A stepper stands upright, shaft down, over the centre of a robot's base plate and turns the tool through a coupling. This part carries it. Heights are from the plate's top.
- Plate: 60 mm centre hole; four M4 screws come up through it on a 53 mm square.
- Motor: NEMA 23, 56.4 square, 38.1 pilot, four M4 screws from above on a 47.14 square, shaft 21 long, whose end must lie at 46. Mass 0.9 kg, peak torque 0.8 N m.
- Coupling: 20 across and 25 long, centred at 46. Its two clamp screws, at 39.75 and 52.25, need a straight driver from the side.
- Three larger motors stand round it, their flat sides 45 mm from the axis at 0, 120 and 240 degrees. The driver can come in between two of them, at 180.
- 100 a year.

Motor and plate hole must share one axis, so spigot and motor pilot are cut in one set-up, from 6061-T6 square bar. The shaft's length puts the motor's face at 46 + 21 = 67 mm, which is the mount's height.

I make it 64 mm square with 5 mm corner chamfers. Its corners then reach 41 mm toward the neighbouring motors, against the 45 available; a 70 mm square with the same chamfers would touch. The solid corners hold all eight M4 threads.

Inside, a 54 mm bore gives the coupling plenty of room and leaves walls of 5 mm and a 10 mm roof for the motor. The spigot is 59.9 mm across and 2 mm high.

A slot 7 mm wide, from 35.5 to 59.5 mm up, opens at 180 degrees and lets one driver reach both clamp screws, once the shaft is turned to bring them in line. There is a like slot in one adjoining side.

The part in CadQuery (millimetres):

```python
"""Turn motor mount."""

import cadquery as cq

PITCH = {2: 0.4, 3: 0.5, 4: 0.7, 5: 0.8, 6: 1.0}
LEAD_IN = 0.4
PILOT_PLAY = 0.1  # round a motor's pilot, a large spigot or a spacer
CENTRE_HOLE = 60
TAP_DEPTH = {3: 8, 4: 11, 5: 11, 6: 14}  # blind threads
SPIGOT_H = 2
MOUNT_S, MOUNT_H, MOUNT_CORNER, MOUNT_SCREWS = 64, 67, 5, 53
MOUNT_ROOM, MOUNT_ROOF = 54, 10
KEYHOLE_W, KEYHOLE_Z = 7, (39, 56)  # a slot in the front, level with the coupling's screws
ACCESS_TURN = -90  # a like slot, so far round, looks out between the motors at 120 and 240 degrees: a straight driver reaches both screws with all motors in place
TURN_HOLES = 47.14
TURN_PILOT = 38.1


def core(d):
    """The tap drill of a metric coarse thread."""
    return round(d - PITCH[d], 2)


def drilled_depth(d, thread):
    return thread + 3 * PITCH[d]


def tapped_hole(points, d, thread):
    """A thread in a tap drill's hole, at the current points."""
    return points.cboreHole(core(d), d, thread, drilled_depth(d, thread))


mount = (
    cq.Workplane("XY")
    .box(MOUNT_S, MOUNT_S, MOUNT_H, centered=(True, True, False))
    .edges("|Z")
    .chamfer(MOUNT_CORNER)
)
mount = tapped_hole(
    mount.faces("<Z").workplane().rarray(MOUNT_SCREWS, MOUNT_SCREWS, 2, 2), 4, TAP_DEPTH[4]
)
mount = (
    mount.faces("<Z")
    .workplane()
    .circle((CENTRE_HOLE - PILOT_PLAY) / 2)
    .extrude(SPIGOT_H)
    .faces("<Z")
    .workplane()
    .cboreHole(TURN_PILOT + PILOT_PLAY, MOUNT_ROOM, SPIGOT_H + MOUNT_H - MOUNT_ROOF)
    .faces(">Z")
    .edges("%CIRCLE")
    .chamfer(LEAD_IN)
)
mount = tapped_hole(
    mount.faces(">Z").workplane().rarray(TURN_HOLES, TURN_HOLES, 2, 2), 4, MOUNT_ROOF
)

keyhole = (
    cq.Workplane("XZ")
    .center(0, sum(KEYHOLE_Z) / 2)
    .slot2D(KEYHOLE_Z[1] - KEYHOLE_Z[0] + KEYHOLE_W, KEYHOLE_W, 90)
    .extrude(MOUNT_S)
)
mount = mount.cut(keyhole).cut(keyhole.rotate((0, 0, 0), (0, 0, 1), ACCESS_TURN))

result = mount
```
